This is the lower length of a vertical guide mast, on which a print unit of about 7 kg runs up and down. Datum: the centre of the section, on top of the foot plate.

The foot plate holds it by two M8 screws from below, at 15 mm in front of and behind the centre. At 1,505 up, an upper length of the same section stands on it. That one comes off for transport and must return to the same place.

A guide rail 15 wide lies on the left face, its middle 15 behind the centre, with M4 screws every 60 mm. It must be straight, and in line with the rail above. End stops, magnets and joining plates go on all four sides, at heights that fitters adjust. A belt lifts the print unit with 90 N, and the unit's weight acts up to 241 mm behind that belt and 139 mm to its left, which puts 22 and 13 N m on the rail. 200 a year, indoors.

Everything on this mast bolts to a face at some height, so I take a slotted extrusion in 6063-T6, 30 x 60, with six 8.2 mm slots. Nuts in the slots replace rows of drilled and tapped holes, and fitters can shift what they hold.

The rail needs a straight edge. A 2 x 2 rib is extruded on the left face, its edge 7.5 behind the centre. The rail is pushed against it. The upper length has the same rib, and the lower rail runs 45 up onto it, so both rail ends lie against one rib and line up.

The two cores are 6.8 in diameter, which is the tapping size for M8. At the foot they are tapped 24 deep. At the top they are drilled to 7.8 and reamed to 7.98, 25 deep, to hold two 8 mm dowels tightly; the dowels bring the upper length back to its place. The bar is sawn 2 too long and both ends are milled square, to 1,505, because any error there grows with the height: 0.1 across the 30 width at the top leans the upper length, 745 long, by 2.5 at its tip.

The part in CadQuery (millimetres):

```python
"""Lower mast."""

import cadquery as cq

BOTH = (-1, 1)
LONG_DOWEL = (8, 50)
LONG_TIGHT = 7.98
CHASSIS_Z = 126
DECK_T = 4
DECK_Z = CHASSIS_Z + DECK_T
CELL, SLOT_W, SLOT_LIP, SLOT_ROOM, SLOT_DEPTH, CORE_D = 30, 8.2, 2, 16.5, 9, 6.8
FOOT_T = 10
FOOT_Z = DECK_Z + FOOT_T
RAIL_JOINT_Z = 1690
JOINT_Z = RAIL_JOINT_Z - 45  # the lower rail laps onto the upper mast, so that both rail ends lie on one face and against one rib
RAIL_RIB = 2  # extruded on the mast: the rails' reference edge
END_THREAD = 24
RAIL_W = 15

cores = [(0, s * CELL / 2) for s in BOTH]


def profile(length, ribbed=False):
    """The 30 x 60 profile, long side along y."""
    room, taper = SLOT_ROOM / 2, 3.7
    half = [(1, SLOT_W / 2), (-SLOT_LIP, SLOT_W / 2), (-SLOT_LIP, room), (taper - SLOT_DEPTH, room), (-SLOT_DEPTH, room - taper)]
    slot = (
        cq.Workplane("XY")
        .polyline(half + [(u, -v) for u, v in half[::-1]])
        .close()
        .extrude(length)
        .translate((CELL / 2, 0, 0))
    )
    quarter = [(13, 5), (9.5, 5), (5, 9.2)]
    void = quarter + [(-u, v) for u, v in quarter[::-1]] + [(-u, -v) for u, v in quarter] + [(u, -v) for u, v in quarter[::-1]]

    body = cq.Workplane("XY").rect(CELL, 2 * CELL).extrude(length).edges("|Z").fillet(2)
    for s in BOTH:
        for turn in (0, s * 90, 180):
            body = body.cut(slot.rotate((0, 0, 0), (0, 0, 1), turn).translate((0, s * CELL / 2, 0)))
    body = body.cut(cq.Workplane("XY").polyline(void).close().extrude(length))
    body = body.cut(cq.Workplane("XY").pushPoints(cores).circle(CORE_D / 2).extrude(length))
    if ribbed:
        rib = (
            cq.Workplane("XY")
            .center(-(CELL + RAIL_RIB) / 2, (CELL - RAIL_W - RAIL_RIB) / 2)
            .rect(RAIL_RIB, RAIL_RIB)
            .extrude(length)
        )
        body = body.union(rib)
    return body


length = JOINT_Z - FOOT_Z
dowel_depth = LONG_DOWEL[1] / 2

threads = cq.Workplane("XY").pushPoints(cores).circle(8 / 2).extrude(END_THREAD)
dowels = (
    cq.Workplane("XY", origin=(0, 0, length))
    .pushPoints(cores)
    .circle(LONG_TIGHT / 2)
    .extrude(-dowel_depth)
)

result = profile(length, ribbed=True).cut(threads).cut(dowels)
```
